- One of a welded column's two upright walls. 240 a year, all alike.
- Datum: floor under the outer foot; a runs 25° down toward the cutter, b square to it, upward.
- 40 mm shaft at (589, 500): flange unit, two M12 144 apart, at 115° from a toward b. 25 mm shaft at (550, 721): unit, two M10 99 apart, at 90°. 25 mm shaft at (1196, 1077): block, two M8 76 apart, at 115°.
- 30 mm axle, welded in at (350, 898), carrying 12.3 kN.
- 20 mm profile rail, 730 long, from (474, 1150) along a, M5 screws; must be straight.
- Chain idler's M16 bolt end at (536, 1077), adjusted 14 mm along a.
- Tube ledges: b 925 from a 322 to 474; b 1198 from there to 1096.
- One column has reducers. Two bolt to the far wall, with screws driven through this one: six M12 on a 230 circle at the first shaft, four M8 on 85 at the third. One bolts here: four M8 on 95 at the second.
- Leads pass into the column.
- Welded to its edges, measured level and upright from the datum: the outer arm's flange, 438 toward the cutter; the foot's plate, underside 95 up; the cutter bed's bracket, 1592 toward the cutter, top 670 up.
- Screwed on: the idler's take-up block, two M8 26 apart across a, at (598, 1077); boxes, a switch bracket and cable saddles, ten M5; a travel switch, two M4. A sensor inside the far wall at (1138, 1219) has two M4 driven through this one.

The wall has to hold threads up to M12 and a straight rail, and its outline is also the tubes' path. I cut it from 12.7 mm S235 plate, which gives M12 a full diameter of thread without nuts inside a closed column. The laser makes the outline and the large holes in one go.

Screws for the far wall's reducers pass through here, so six holes on the 230 mm circle are 19.45 mm, for 18 mm heads (a seventh holds a welded pin), and the four at the third shaft are 15 mm, for 13 mm heads. The four at the second shaft are plain 9 mm clearance. All columns get the same pattern, so there is one part to stock.

Welding distorts the plate, so the rail's seat is milled afterwards, 1.6 mm deep. It is 22 mm wide for a 20 mm rail, which is pushed against one flank. A 16.4 mm slot keeps the idler's bolt in line while the chain is set. Five 50 mm ports let leads and fingers in.

CAD program (build123d, mm):

```python
"""Reel side."""

import math
from collections import defaultdict, namedtuple
from build123d import *

T3, T5, T6, T10, T13, T16 = 3.04, 4.76, 6.35, 9.53, 12.7, 15.88  # plate in inch gauges
BEND_R = {T3: 4, T5: 6, T6: 8}
COARSE = {4: 0.7, 5: 0.8, 6: 1, 8: 1.25, 10: 1.5, 12: 1.75, 16: 2, 24: 3}
CLEAR = {4: 4.5, 5: 5.5, 6: 6.6, 8: 9, 10: 11, 12: 13.5}  # ISO 273, medium
DRILL_POINT = 0.3  # height of a drill's point over its diameter
LEAN, ARM_LEAN = 25, 20
FOOT_SPAN = 850


def polar(centre, radius, angle):
    return centre[0] + radius * math.cos(math.radians(angle)), centre[1] + radius * math.sin(math.radians(angle))


def ab(y, z):
    """An upright point, on the column."""
    return polar(polar((0, 0), y, LEAN), z, 90 + LEAN)


def row(first, last, count):
    return [first + (last - first) * k / (count - 1) for k in range(count)]


def grid(centre, across, along):
    return [(centre[0] + i * across / 2, centre[1] + j * along / 2) for i in (-1, 1) for j in (-1, 1)]


def pair(centre, apart, angle):
    return [polar(centre, side * apart / 2, angle) for side in (-1, 1)]


ARM_GAP = 63.5
BEAM_TOP = 190
ARM_ROOT_Y = 105
JOINT_Y = 422  # where arm and column are bolted together
FLANGE_BOLTS = grid((0, 0), 132, 60)


def on_arm(along, out):
    return polar(polar((ARM_ROOT_Y, BEAM_TOP), along, 90 + ARM_LEAN), out, 180 + ARM_LEAN)


WELD_PLAY = 0.4
PAD_BOLTS = grid((0, 0), 132, 52)
COLUMN_HALF, SIDE_T = 38, T13
COLUMN_GAP = 2 * (COLUMN_HALF - SIDE_T)
FRONT, RISER, BACK, HEAD_END = 322, 474, 790, 1260
STEP, HEAD_UNDER, HEAD_TOP = 925, 990, 1198
COLUMN_Z = 95
BED_Y = 1592
BED_TOP = 670
HORN_A = 1096
WINCH, ELEVATOR, TRANSFER, ROLLER = (589, 500), (550, 721), (1196, 1077), (350, 898)
WINCH_PORT, SHAFT_PORT = 70, 40
RING_R, RING_ANGLES, KEEPER_ANGLE = 115, (0, 45, 90, 135, 225, 315), 180  # output flange of a size 110 worm reducer
RING = [polar(WINCH, RING_R, angle + LEAN) for angle in RING_ANGLES]
KEEPER = polar(WINCH, RING_R, KEEPER_ANGLE + LEAN)
KEEPER_D = 19.05
DIAGONALS = (45, 135, 225, 315)
ELEVATOR_CIRCLE, TRANSFER_CIRCLE = 95, 85  # four M8 in the side of an NMRV063 and an NMRV050
ELEVATOR_TURN = 10  # keeps the reducer's corner off the sling
ELEVATOR_RING = [polar(ELEVATOR, ELEVATOR_CIRCLE / 2, angle + ELEVATOR_TURN) for angle in DIAGONALS]
TRANSFER_RING = [polar(TRANSFER, TRANSFER_CIRCLE / 2, angle + LEAN) for angle in DIAGONALS]
ACCESS_D = 15  # lets an M8 screw and its driver through to the far wall
STOP_BRACKET = [(447, 358), (398, 358), (398, 305)]
BUFFER_A = 428
SLING_X = -128
ROLLER_L = 89
ROLLER_SEAT = COLUMN_HALF - SLING_X - ROLLER_L / 2
AXLE_D = 30
END_PLAY = 0.5
AXLE_L = ROLLER_SEAT + ROLLER_L + END_PLAY
CORE_D = 84
CORE_L = 85
SPIGOT_D = 60
SPIGOT_L = 2.5
REEL_DRUM = [(SPIGOT_D, SPIGOT_L), (CORE_D, SPIGOT_L + CORE_L), (SPIGOT_D, 2 * SPIGOT_L + CORE_L)]
DRUM_L = REEL_DRUM[-1][1]
CORE_FLAT = 27
CLAMP_SCREWS = pair((0, 0), 50, 0)
Shafting = namedtuple("Shafting", "d span_d outside engage gap pin key_w key_h key_t")  # keys to DIN 6885
HEAVY = Shafting(40, 38.1, 58, 32, 34, 12, 12, 8, 5)  # spans are inch bar
LIGHT = Shafting(25, 23.81, 42, 24, 26, 8, 8, 7, 4)  # the gap lets a span back out of its sleeve between standing stations
Shell = namedtuple("Shell", "outside screws seat")  # half of a split coupling: its screws' distance from the axis, and their heads' from the split
SHELLS, SHELL_SLIT, SHELL_SCREWS = {HEAVY: Shell(64, 24.5, 12), LIGHT: Shell(46, 17.5, 7)}, 1, 4
Unit = namedtuple("Unit", "bore ring width bolts bolt ear flange height reach")  # oval flange units to ISO 3228
UNIT_40 = Unit(40, 53, 100, 144, 12, 16, 14, 34, 44)
UNIT_25 = Unit(25, 37, 68, 99, 10, 14, 12, 26, 36)
BAR_T = 20.637
BLOCK_BOLTS = 76
CHAIN_P = 12.7
TEETH = 18
PITCH_R = CHAIN_P / 2 / math.sin(math.pi / TEETH)
LIFT_LINKS, TRANSFER_LINKS = 33, 52  # pitches between the wheels
LIFT_IDLER = polar(ELEVATOR, LIFT_LINKS * CHAIN_P, 90)
TRANSFER_IDLER = polar(TRANSFER, TRANSFER_LINKS * CHAIN_P, 180)
TAKEUP_SLOT_X = 62
TAKEUP_SLOTS = 26
TAKEUP_TRAVEL = 14
TAKEUP_GUIDE = 16.4  # the idler bolt's end runs in a slot of the column's side, which keeps the block in line
JACK_H = 13
DOG_REACH = 38
DOG_SCREWS = 44
DOG_W = 64
LINK_LUG = 13.9
LIFT_DOG = (ELEVATOR[0] - PITCH_R, ELEVATOR[1] + 26.5 * CHAIN_P)
TRANSFER_DOG = (TRANSFER_IDLER[0] + 1.5 * CHAIN_P, TRANSFER[1] + PITCH_R)
RAIL_W = 20
RAIL_PITCH = 60
RUNNER_H = 30
SEAT_DEPTH, SEAT_SPARE, SEAT_R = 1.6, 2, 7  # milled after welding and kept bare; each rail lies against one flank of its seat
RAIL_X = COLUMN_HALF - SEAT_DEPTH
SLIDE_X = RAIL_X + RUNNER_H
Rail = namedtuple("Rail", "start angle length runners")  # runners: how far along the blocks stand
LIFT_RAIL = Rail((385, 376), 90, 536, (299, 449))
TRANSFER_RAIL = Rail((RISER, 1150), 0, 730, (42, 120))
SEPARATOR_RAIL = Rail((670, 1150), 0, 400, (200, 350))
LIFT_DOWN, LIFT_UP, TRANSFER_TRAVEL, STROKE = 254, 35, 565, 150
LIFT_UNDER = 4
LIFTER_TOP = STEP + LIFT_DOWN - LIFT_UNDER
STOP_TIP = 1303
SEPARATOR_X = 104
SEPARATOR_FRONT = 495
SEPARATOR_LOW = 1044
SEPARATOR_TOP = 1187
SLOT_B = 1107
GROOVE_DEPTH = 3
YOKE_A = 748
YOKE_W = 47.625
YOKE_D = 38.1
YOKE_TOE = 16
YOKE_X = SEPARATOR_X + GROOVE_DEPTH - YOKE_W / 2
YOKE_SCREWS = pair((YOKE_A + YOKE_D / 2, SLOT_B), 18, 0)
RAM_B = 1067
RAM_H = 36
RAM_NOSE = 30
ROD_THREAD = 24
RAM_L = 105 + STROKE
FLOAT_L = 38
FLOAT_THREAD = 14
RAM_A = YOKE_A + YOKE_TOE + FLOAT_L + ROD_THREAD - FLOAT_THREAD + RAM_NOSE
RAM_FEET = grid((RAM_L / 2, 0), RAM_L + 56, 36)
STRIP_T = 8
STRIP_END = 28
SHORT_STRIP, RISER_STRIP, HEAD_STRIP, LIFTER_STRIP, STOP_STRIP = (143, 2), (272, 3), (615, 4), (325, 3), (100, 2)
Lining = namedtuple("Lining", "piece strip start angle")  # the strip runs from start at that angle, its face to the left
STEP_LININGS = [Lining("Short strip", SHORT_STRIP, (FRONT, STEP + STRIP_T - SHORT_STRIP[0]), 90), Lining("Short strip", SHORT_STRIP, (FRONT + 0.5, STEP), 0)]
HEAD_LININGS = [Lining("Riser strip", RISER_STRIP, (RISER, HEAD_TOP + STRIP_T - RISER_STRIP[0]), 90), Lining("Head strip", HEAD_STRIP, (RISER + 0.5, HEAD_TOP), 0)]
LIFTER_LININGS = [Lining("Lifter strip", LIFTER_STRIP, (FRONT, LIFTER_TOP + STRIP_T - LIFTER_STRIP[0]), 90), Lining("Short strip", SHORT_STRIP, (FRONT + 0.5, LIFTER_TOP), 0)]
STOP_LININGS = [Lining("Stop strip", STOP_STRIP, (RISER, STOP_TIP - STOP_STRIP[0]), 90)]
SEPARATOR_LININGS = [Lining("Short strip", SHORT_STRIP, (SEPARATOR_FRONT, SEPARATOR_LOW), 90)]
SENSOR_X = SEPARATOR_X + T10
STANDOFF_L = 75
Eye = namedtuple("Eye", "x a reach outline centre size screws")  # outline and centre: (out from x, b)
TOP_EYE = Eye(SENSOR_X, 586, 90, [(0, SEPARATOR_LOW), (24, SEPARATOR_LOW), (90, 1158), (90, 1186), (0, 1186)], (50, 1172), (80, 28), [(612, 1075), (612, 1140)])  # its tip ends at the separator's edge
STEP_EYE = Eye(COLUMN_HALF + STANDOFF_L, 504, 72, [(0, 964), (16, 964), (72, 1018), (50, 1018), (50, 1040), (0, 1040)], (31, 1029), (38, 22), [(531, 974), (531, 1002)])  # on the column, behind the riser
LIFT_PROBE, TRANSFER_PROBE = (426, 405), (490, 1155)
MINI_SCREWS = pair((3, 0), 20, 90)
BEAM, EARLY = 13, 15  # the beams run this high over the strips; the travel switches trip this far before the end
STEP_BEAM, HEAD_BEAM = (488, STEP + STRIP_T + BEAM), (1138, HEAD_TOP + STRIP_T + BEAM)
LIFT_END, TRANSFER_END = (509, LIFT_DOG[1] + DOG_W / 2 + LIFT_UP - EARLY), (TRANSFER_DOG[0] + DOG_W / 2 + TRANSFER_TRAVEL - EARLY, TRANSFER_DOG[1])
HOME_BRACKET = [(0, 968), (0, 1022), (-62, 1022), (-62, 1172)]  # (x from the column's side, b)
HOME_OUTLINE = [(580, 968), (615, 968), (615, 1050), (506, 1172), (475, 1172), (475, 1140), (580, 1040)]
HOME_SCREWS = [(597, 978), (597, 1000)]
LIMIT_FOOT = [(898, 162), (898, 270)]
JUNCTION = (525, 972)
VALVE = (700, 985)
CONNECTOR = (712, 650)
JUNCTION_EARS, VALVE_EARS, CONNECTOR_EARS = [(47, 28), (-28, -47)], [(-57, -12), (57, -12)], [(-65, 32), (65, 32)]
SIGNAL_PORT, AIR_PORT, FEED_PORT, HEAD_PORT = (525, 860), (700, 895), (748, 548), (970, 1085)  # in the reel side
BIG_GROMMET = 50
TRUNK_A = 368
SADDLES_B = (520, 690)
SADDLE_EAR = 22
STOP_BOX_AT = 930
STOP_BOX_EARS = [(-17, -40), (17, 40)]
X, Y, Z = Vector(1, 0, 0), Vector(0, 1, 0), Vector(0, 0, 1)
BASE = (Align.CENTER, Align.CENTER, Align.MIN)
CUT = Mode.SUBTRACT
Tap = namedtuple("Tap", "at along d depth blind pitch")


def tap(at, along, d, depth, blind=False, pitch=None):
    return Tap(Vector(at), along, d, depth, blind, pitch or COARSE[d])


def through(points, d, t, pitch=None):
    """Tapped holes through a plate of thickness t."""
    return [tap((*p, t), -Z, d, t, pitch=pitch) for p in points]


def rail_holes(rail):
    count = int((rail.length - 40) // RAIL_PITCH) + 1
    end = (rail.length - (count - 1) * RAIL_PITCH) / 2
    return row(end, rail.length - end, count)


def rail_points(rail):
    return [polar(rail.start, along, rail.angle) for along in rail_holes(rail)]


def strip_holes(strip):
    return row(STRIP_END, strip[0] - STRIP_END, strip[1])


def lining_taps(linings, z, wall=None):
    """M5 holes under wear strips: through a web of that wall, or blind in a plate's edge."""
    return [tap((*polar(one.start, along, one.angle), z), Vector(polar((0, 0), 1, one.angle - 90)), 5, wall or 11, not wall) for one in linings for along in strip_holes(one.strip)]


def takeup_points(idler, angle):
    return pair(polar(idler, -TAKEUP_SLOT_X, angle), TAKEUP_SLOTS, angle + 90)


def dog_points(pins, angle):
    return pair(polar(pins, -DOG_REACH, angle), DOG_SCREWS, angle + 90)


def mini_points(centre, angle):
    return [polar(polar(centre, u, angle), v, angle + 90) for u, v in MINI_SCREWS]


def coupling_length(line):
    return 2 * line.engage + line.gap


def shell_screws(line):
    return [(k + 0.5) * coupling_length(line) / SHELL_SCREWS for k in range(SHELL_SCREWS)]


WINCH_BOLTS = pair(WINCH, UNIT_40.bolts, 90 + LEAN)
BOX_EARS = [(c[0] + u, c[1] - v) for c, ears in ((JUNCTION, JUNCTION_EARS), (VALVE, VALVE_EARS), (CONNECTOR, CONNECTOR_EARS)) for u, v in ears]
TAPS = {
    "Arm sole": through([(0, 0)], 24, T16),
    "Arm web": [tap((*on_arm(STOP_BOX_AT + v, 0), ARM_GAP / 2 + u), Vector(polar((0, 0), 1, 180 + ARM_LEAN)), 5, T5) for u, v in STOP_BOX_EARS],
    "Column sole": through([(0, FOOT_SPAN)], 24, T16),
    "Column flange": through(FLANGE_BOLTS, 12, T16),
    "Lifter side": [
        *through(WINCH_BOLTS, 12, SIDE_T),
        *through([LIFT_PROBE], 12, SIDE_T, pitch=1),
        *through([*pair(TRANSFER, UNIT_25.bolts, 90), *(ab(*p) for p in LIMIT_FOOT)], 10, SIDE_T),
        *through(pair(ELEVATOR, BLOCK_BOLTS, 90) + takeup_points(LIFT_IDLER, 90), 8, SIDE_T),
        *through([(RAM_A + u, RAM_B + v) for u, v in RAM_FEET], 8, SIDE_T),
        *through(rail_points(LIFT_RAIL) + rail_points(SEPARATOR_RAIL) + STEP_EYE.screws, 5, SIDE_T),
        *through([p for centre in (STEP_BEAM, HEAD_BEAM, LIFT_END) for p in mini_points(centre, 0)], 4, SIDE_T),
    ],
    "Reel side": [
        *through(WINCH_BOLTS, 12, SIDE_T),
        *through(pair(ELEVATOR, UNIT_25.bolts, 90), 10, SIDE_T),
        *through(pair(TRANSFER, BLOCK_BOLTS, 90 + LEAN) + takeup_points(TRANSFER_IDLER, 180), 8, SIDE_T),
        *through(rail_points(TRANSFER_RAIL) + HOME_SCREWS + BOX_EARS + [(TRUNK_A - SADDLE_EAR, b) for b in SADDLES_B], 5, SIDE_T),
        *through(mini_points(TRANSFER_END, -90), 4, SIDE_T),
    ],
    "Step web": lining_taps(STEP_LININGS, COLUMN_GAP / 2, T5),
    "Head web": lining_taps(HEAD_LININGS, COLUMN_GAP / 2, T5),
    "Stop bracket": [tap((BUFFER_A, STOP_BRACKET[0][1], SLIDE_X - COLUMN_HALF + T13 / 2), -Y, 6, T6)],
    "Jack lug": through([(0, JACK_H)], 8, T10),
    "Buffer lug": through([(0, JACK_H)], 6, T13),
    "Drive dog": through([(-LINK_LUG, 0)], 4, T6),
    "Roller axle": [tap((0, 0, AXLE_L), -Z, 10, 19, True)],
    "Reel drum": [tap((CORE_D / 2, 0, DRUM_L / 2), -X, 6, (CORE_D - HEAVY.d) / 2), *(tap((0, CORE_FLAT, DRUM_L / 2 + z), -Y, 6, CORE_FLAT - HEAVY.d / 2 + 1) for z, _ in CLAMP_SCREWS)],
    **{name: [tap((SHELL_SLIT / 2, -SHELLS[line].screws, z), X, 6, SHELLS[line].screws + 1) for z in shell_screws(line)] for name, line in (("Large shell", HEAVY), ("Small shell", LIGHT))},
    "Take-up block": through([(0, 0)], 16, BAR_T),
    "Lifter plate": lining_taps(LIFTER_LININGS, T13 / 2) + through(dog_points(LIFT_DOG, 0), 8, T13),
    "Transfer carriage": lining_taps(STOP_LININGS, T13 / 2) + through(dog_points(TRANSFER_DOG, -90), 8, T13),
    "Separator plate": lining_taps(SEPARATOR_LININGS, T10 / 2) + through(TOP_EYE.screws, 5, T10),
    "Separator yoke": [
        tap((COLUMN_HALF + RAM_H - YOKE_X, -YOKE_D / 2, RAM_B - SEPARATOR_LOW), Y, 12, YOKE_TOE, pitch=1.25),
        *(tap((YOKE_W / 2, a - YOKE_A - YOKE_D / 2, b - SEPARATOR_LOW), -X, 8, 20, True) for a, b in YOKE_SCREWS),
    ],
    "Home bracket": [tap((HOME_BRACKET[-1][0], TRANSFER_PROBE[1], HOME_OUTLINE[1][0] - TRANSFER_PROBE[0]), -X, 12, T6, pitch=1)],
    "Tie pad": through(PAD_BOLTS, 10, T13),
    "Stand pad": through([(0, 0)], 16, T13),
    **{name: [tap((0, out, SEPARATOR_TOP - b), X, 4, T5) for out, b in pair(eye.centre, eye.size[0] - 16, 0)] for name, eye in (("Top sensor bracket", TOP_EYE), ("Step sensor bracket", STEP_EYE))},
}


def outline(points, radius=0, radii=None):
    """A polygon with rounded corners; radii gives single corners a radius of their own."""
    turn = sum(p[0] * q[1] - q[0] * p[1] for p, q in zip(points, [*points[1:], points[0]]))
    with BuildSketch() as sketch:
        Polygon(*(points if turn > 0 else points[::-1]), align=None)
        for k, point in enumerate(points):
            if r := (radii or {}).get(k, radius):
                fillet(sketch.vertices().sort_by_distance((*point, 0))[0], r)
    return sketch.sketch


def at(origin, z=Z, x=None):
    """A place whose own Z and X point as given."""
    return Location(Plane(origin, x_dir=x, z_dir=z))


def holes(points, d):
    with Locations(*points):
        Hole(d / 2)


def tapped(piece):
    """Cuts a piece's tapped holes; a blind one runs on as its core hole, with the drill's point."""
    kinds = defaultdict(list)
    for one in TAPS[piece]:
        kinds[one[2:]].append(at(one.at, one.along))
    for (d, depth, blind, pitch), mouths in kinds.items():
        with Locations(*mouths):
            Cylinder(d / 2, depth, align=BASE, mode=CUT)
            if blind:
                Cylinder((d - pitch) / 2, depth + 3 * pitch, align=BASE, mode=CUT)
                with Locations((0, 0, depth + 3 * pitch)):
                    Cone((d - pitch) / 2, 0, DRILL_POINT * (d - pitch), align=BASE, mode=CUT)


def column_outline():
    lean = math.radians(LEAN)
    toe_y = JOINT_Y + T16
    toe_z = (toe_y * math.cos(lean) - FRONT) / math.sin(lean)
    heel_y = (BACK + COLUMN_Z * math.sin(lean)) / math.cos(lean)
    bed_z = (BED_Y * math.cos(lean) - HEAD_END) / math.sin(lean)
    corners = [
        ab(toe_y, COLUMN_Z), ab(heel_y, COLUMN_Z), (BACK, HEAD_UNDER), (HEAD_END, HEAD_UNDER), ab(BED_Y, bed_z), ab(BED_Y, BED_TOP), ab(BED_Y - 10, BED_TOP),
        (HORN_A, HEAD_TOP), (RISER, HEAD_TOP), (RISER, STEP), (FRONT, STEP), ab(toe_y, toe_z),
    ]
    return outline(corners, radii={2: 35, 3: 20, 8: BEND_R[T5] + T5, 10: BEND_R[T5] + T5})


def rail_seat(rail):
    with BuildSketch() as seat:
        with Locations(Pos(*rail.start) * Rot(Z=rail.angle) * Pos(rail.length / 2, SEAT_SPARE / 2)):
            RectangleRounded(rail.length + 2 * SEAT_R, RAIL_W + SEAT_SPARE, SEAT_R)
    return seat.sketch


def takeup_guide(idler, angle):
    with BuildSketch() as slot:
        with Locations(idler):
            SlotCenterToCenter(TAKEUP_TRAVEL, TAKEUP_GUIDE, rotation=angle)
    return slot.sketch


milled = True

with BuildPart() as side:
    extrude(column_outline(), SIDE_T)
    holes([WINCH], WINCH_PORT)
    holes([ELEVATOR, TRANSFER], SHAFT_PORT)
    holes([ROLLER], AXLE_D + WELD_PLAY)
    holes([*RING, KEEPER], KEEPER_D + WELD_PLAY)
    holes(TRANSFER_RING, ACCESS_D)
    holes(ELEVATOR_RING + mini_points(HEAD_BEAM, 0), CLEAR[8])
    holes([SIGNAL_PORT, AIR_PORT, FEED_PORT, HEAD_PORT, LIFT_PROBE], BIG_GROMMET)  # the last lets fingers reach the lift switch's plug
    extrude(takeup_guide(TRANSFER_IDLER, 180), SIDE_T, mode=CUT)
    tapped("Reel side")
    if milled:
        extrude(rail_seat(TRANSFER_RAIL), SEAT_DEPTH, mode=CUT)

result = side.part
```
